- Two of these locate each detachable outer wing of a drone beside its main joiner: they stop it twisting and hold it on.
- Datum: the axis of an M5 lock screw that comes in from above, square to the dowel. Distances run outboard.
- Inner wing: a brass bush, bore 10.05 mm, from 5 to 25 mm. The bore behind it ends 11 mm inboard of the screw.
- Outer wing: bonded into two ribs with 10.1 mm holes, 25 to 31 mm and 88.5 to 91.5 mm out.
- The screw's head seats on the inner wing 11 mm above the dowel's axis; its thread reaches 4 mm below that axis.
- The pair stands 110 mm apart and takes about 10 N m of twist, 90 N each, plus 100 N of pull in handling.
- Slid in and out at every rigging, in dust and light rain.
- 240 a year.

The bush and the ribs want a plain 10 mm pin, so I start from drawn 10 mm bar and leave its diameter as drawn. Turning is then only facing and chamfering.

The pin is 104 mm long: 10 mm inboard of the lock screw, which leaves 1 mm at the bottom of the bore, and 94 mm outboard, 2.5 mm past the second rib. Holding it in two ribs some 62 mm apart keeps it in line better than one socket would.

The lock screw threads straight into the dowel through an M5 cross hole, so there is no loose nut to drop in the field. It engages 9 mm of thread. Only 2.5 mm of metal is left on each side of that hole, and the thread is used at every rigging. That is why I choose 7075-T6; the 90 N across the pin would not need it. Left bare, though, this alloy corrodes against wet brass, and the pin can then bind in the bush, where it has only 0.05 mm of play. So I have it anodised, 0.01 mm thick, after all cutting, the M5 thread included: left bare so near the bush, the thread would take the whole attack. That adds about 0.01 mm to the diameter, which leaves 0.04 mm of play in the bush and 0.09 mm in the ribs. It also takes about 0.02 mm off the thread's pitch diameter, so the hole is tapped to 6G, which is 0.024 mm wider than the usual 6H. The inner end has a 1 mm chamfer to find the bush, the other 0.5 mm.

The model, in OpenSCAD:

```openscad
// Wing dowel.

$fn = 96;

DOWEL_D = 10;
DOWEL_L = 104;
DOWEL_IN = 10;
LOCK_THREAD = 5;

// A bar along x, centred on the origin.
module rod(diameter, length) {
    rotate([0, 90, 0])
        cylinder(d = diameter, h = length, center = true);
}

DOWEL_R = DOWEL_D / 2;  // drawn bar, before anodising
WING_DOWEL = [
    [0, -DOWEL_IN],
    [DOWEL_R - 1, -DOWEL_IN],
    [DOWEL_R, 1 - DOWEL_IN],
    [DOWEL_R, DOWEL_L - DOWEL_IN - 0.5],
    [DOWEL_R - 0.5, DOWEL_L - DOWEL_IN],
    [0, DOWEL_L - DOWEL_IN]
];

module dowel() {
    difference() {
        rotate_extrude() polygon(WING_DOWEL);
        rod(LOCK_THREAD, 2 * DOWEL_D);  // tapped M5-6G for the lock screw, before anodising
    }
}

dowel();
```
